This is one half of a hinged ring that wedges two KF25 vacuum flanges together. Origin: pipe axis, middle plane; x toward the hinge, y toward this half's crown.

- Flanges: 40 mm rims, 15° cones, 9.9 mm stack, 11 mm before the seal is squeezed; 28 mm tube.
- Hinge at (27.5, 0): the mating ear fills one side of the middle plane. A rivet's 3.5 mm tail is clinched on this ear, 7.9 mm from that plane.
- A 4.76 mm grooved pin, 4.9 mm over its grooves, is pressed in at (-31, 14) and pulled toward -y with up to 480 N.
- A saddle turns on that pin: ears 12.9 mm apart, reaching 6.2 mm round it, floor 5.7 mm beyond it.
- A link straddles the jaw with 1.5 mm cheeks, 16.3 mm apart. One cheek must stop when its edge, 7.25 mm from the pin's axis, stands 38.5° to y.
- Room air, -18 to 149 °C; 10,000 a year.

The curved groove, ear and lug suit one pressure die casting in A380, and 10,000 a year carries the die. It parts in the middle plane with 2° of draft. The groove is undercut to that pull, so a slide drawn toward -y forms it.

The groove is 9.8 mm wide at 40 mm diameter. It fits the rims over the middle 40°. Toward the split its radius is 6 mm larger, which lets the unsqueezed stack in.

The jaw is 15.8 mm wide, 0.25 mm clear of each cheek. The lug narrows to 12.4 mm for the saddle, and its 4.5 mm end radius clears the saddle's floor by 1.2 mm. Round the 4.8 mm pin hole 2.1 mm of wall remains. Pockets beside it leave a 4 mm web, so the heavy root cools more evenly.

A pad 2 mm high on one face stands in the path of the link's cheek. The hinge hole is 3.6 mm, so the rivet's shoulder bears on the ear.

The model, in build123d:

```python
"""Lower jaw, drawn crown up. In the product it is turned over about X, and PIN is given as it lies there."""

from math import cos, radians, sin, tan
from build123d import *

DRAFT, RECESS_DRAFT, CORE_DRAFT = 2, 20, 4.5
EDGE_R, INSIDE_R, RECESS_R, CORE_WEB = 0.7, 0.8, 0.5, 4
BORE_R, RING_R, FACE_R, JAW_W = 15.7, 26, 22.7, 15.8
HINGE = Vector(27.5, 0)
EAR_END, EAR_TOP, EAR_DROP, SHOULDER = 31.2, 11, 5.2, 6.2
EAR_FLARE, EAR_ROOT, LUG_ROOT = 14, 30, 151  # degrees round the ring
LAP = 0.1  # the ears overlap, each this far off the middle plane
LOWER_SPLIT = 2.4
RIBS, RIB_W, RIB_STEP, RIB_ARC = 3, 1, 0.8, 114
FIELD_ARC, PANEL_ARC, FIELD_DEPTH, FIELD_RIM = 60, 54, 0.3, 0.9
STOP_AT, STOP_ARC, STOP_W, STOP_H = 141, 18, 5, 2  # a pad behind the lower jaw stops the open link's cheek
FLANGE_R, STACK = 20, 9.9
GROOVE_W, FLANK, ROOT_R, MOUTH_W = 9.8, 15, 22.1, 13.6
RUN_OUT = 12  # degrees by which its ends flare, so that the ears swing clear of the rims
BEARING = 70  # the rims bear on the cone at each crown, from this angle off the split
LEAD_IN = 6  # nearer the split its radius is so much larger, to take a stack not yet squeezed
SEAT = (STACK - GROOVE_W) / 2 / tan(radians(FLANK)) / sin(radians(BEARING))  # from the pipe's axis to the groove's
PIN = Vector(-31, -14)
PIN_HOLE = 4.8
PIN_CHAMFER = 0.3
LUG_R, LUG_W, WAIST_R = 4.5, 12.4, 7.4  # the lug's narrowed end turns inside the saddle
LUG_CORE_AT, LUG_CORE = (1.4, -7.2), (6.4, 4.6, 2)
TAIL_HOLE = 3.6


def polar(radius, angle):
    return Vector(radius, 0).rotate(Axis.Z, angle)


def on_circle(radius, y, side):
    return Vector(side * (radius**2 - y**2) ** 0.5, y)


LUG = Vector(PIN.X, -PIN.Y)


def outline(*corners):
    """A face from corners: (point, corner radius), and third the radius of an arc to the next corner, + clockwise."""
    with BuildSketch(mode=Mode.PRIVATE) as sketch:
        with BuildLine():
            for (here, _, *arc), (there, *_) in zip(corners, corners[1:] + corners[:1]):
                RadiusArc(here, there, *arc) if arc else Line(here, there)
        make_face()
        for point, radius, *_ in corners:
            if radius:
                fillet(sketch.vertices().sort_by_distance(Vector(point))[0], radius)
    return sketch.face()


def sector(inner, outer, arc, corner=RECESS_R):
    a, b = 90 - arc / 2, 90 + arc / 2
    return outline((polar(inner, a), corner), (polar(outer, a), corner, -outer),
                   (polar(outer, b), corner), (polar(inner, b), corner, inner))


def cast_half(face, parting, top):
    """One side of a casting: drafted from the parting plane, with its outer edge rounded."""
    plane = Plane.XY.offset(parting)
    with BuildPart(mode=Mode.PRIVATE) as half:
        with BuildSketch(plane):
            add(face)
        extrude(amount=abs(top - parting))
        draft(half.faces().filter_by(Plane.XY, reverse=True), plane, DRAFT)
        fillet(half.edges().group_by(Axis.Z)[-1], EDGE_R)
    return half.part if top > parting else half.part.mirror(plane)


def pocket(face, level, depth, taper=CORE_DRAFT, radius=INSIDE_R):
    """A drafted pocket that goes up into a casting from z = -level."""
    plane = Plane.XY.offset(-level)
    with BuildPart(mode=Mode.PRIVATE) as room:
        with BuildSketch(plane):
            add(face)
        extrude(amount=depth)
        draft(room.faces().filter_by(Plane.XY, reverse=True), plane, taper)
        if radius:
            fillet(room.edges().group_by(Axis.Z)[-1], radius)
    return room.part


def both_sides(room):
    return [room, room.mirror(Plane.XY)]


def recesses(face, level, depth):
    return both_sides(pocket(face, level, depth, RECESS_DRAFT, 0))


def cores(face, width):
    """Pockets that leave only a web in a heavy place."""
    return both_sides(pocket(face, width / 2, (width - CORE_WEB) / 2))


def channel(radius, length, lead_in=0):
    """An arc over +Y, whose sides open by the lead-in and whose ends run out straight."""
    seat, wide = polar(radius, BEARING), radius + lead_in
    start = polar(wide, RUN_OUT) - polar(lead_in, BEARING)
    end = start + polar(length, RUN_OUT - 90)
    return outline((start, 0, -wide), (seat, 0, -radius), ((-seat.X, seat.Y), 0, -wide),
                   ((-start.X, start.Y), 0), ((-end.X, end.Y), 0), (end, 0))


def groove(length=50):
    """The room of the two flanges, open toward -Y."""
    apex = FLANGE_R + GROOVE_W / 2 / tan(radians(FLANK))
    with BuildPart(mode=Mode.PRIVATE) as room:
        with BuildSketch():
            add(channel(apex, 3 * length, LEAD_IN))
        extrude(amount=MOUTH_W / 2, taper=90 - FLANK)
        with BuildSketch():
            add(channel(ROOT_R, length))
        extrude(amount=MOUTH_W, mode=Mode.INTERSECT)
        fillet(room.edges(Select.NEW).sort_by(Axis.Y)[1:], INSIDE_R)
        mirror(about=Plane.XY)
    return Pos(Y=SEAT) * room.part


def jaw(lug):
    """A half ring over +Y with its lug toward -X and, toward +X, a hinge ear of half its width."""
    back = [((EAR_END, EAR_TOP), 4.4), (polar(RING_R, EAR_ROOT), 5, -RING_R), *lug]
    flare = polar(BORE_R, EAR_FLARE)
    foot = flare + polar((flare.Y + EAR_DROP) / cos(radians(EAR_FLARE)), EAR_FLARE - 90)
    ear = [(flare, 0), (foot, 5.5), ((EAR_END, -EAR_DROP), 3.5)]
    shoulder = [(on_circle(BORE_R, SHOULDER, 1), 2.5), ((EAR_END, SHOULDER), 1.2)]
    top = JAW_W / 2
    with BuildPart() as part:
        add(cast_half(outline(*back, *ear), LAP, top))
        add(cast_half(outline(*back, *shoulder), LAP, -top))
        add(groove(), mode=Mode.SUBTRACT)
        for rib in range(RIBS):  # they step down toward the rim
            band = sector(FACE_R + rib * RIB_W, RING_R + 1, RIB_ARC - 2 * rib)
            add(recesses(band, top - rib * RIB_STEP, RIB_STEP), mode=Mode.SUBTRACT)
        field = sector(BORE_R - 1, RING_R, FIELD_ARC)
        panel = sector(BORE_R + FIELD_RIM, FACE_R - FIELD_RIM, PANEL_ARC)
        add(recesses(field, top, FIELD_DEPTH), mode=Mode.SUBTRACT)
        add(recesses(panel, top - FIELD_DEPTH, FIELD_DEPTH), mode=Mode.SUBTRACT)
    return part.part


drilled = True

neck = polar(RING_R, LUG_ROOT)
lug = [(neck, 1.5), ((LUG.X + LUG_R, neck.Y), 1), (LUG + (LUG_R, 0), 0, -LUG_R), (LUG + (0, LUG_R), 0, -LUG_R),
       (LUG - (LUG_R, 0), 0), ((LUG.X - LUG_R, LOWER_SPLIT), 1.5), (on_circle(BORE_R, LOWER_SPLIT, -1), 3.5, BORE_R)]
waist = Pos(LUG) * Circle(WAIST_R)
core = Pos(LUG + LUG_CORE_AT) * RectangleRounded(*LUG_CORE)
stop = Rot(Z=STOP_AT - 90) * sector(RING_R - STOP_W, RING_R, STOP_ARC, 1.5)
with BuildPart() as part:
    add(jaw(lug))
    add(recesses(waist, JAW_W / 2, (JAW_W - LUG_W) / 2), mode=Mode.SUBTRACT)
    add(cores(core, JAW_W), mode=Mode.SUBTRACT)
    add(cast_half(stop, LAP, JAW_W / 2 + STOP_H) - groove())
    if drilled:
        with Locations(HINGE):
            Hole(TAIL_HOLE / 2)
        with Locations(LUG + (0, 0, LUG_W / 2)):
            CounterSinkHole(PIN_HOLE / 2, PIN_HOLE / 2 + PIN_CHAMFER, counter_sink_angle=90)

result = part.part
```
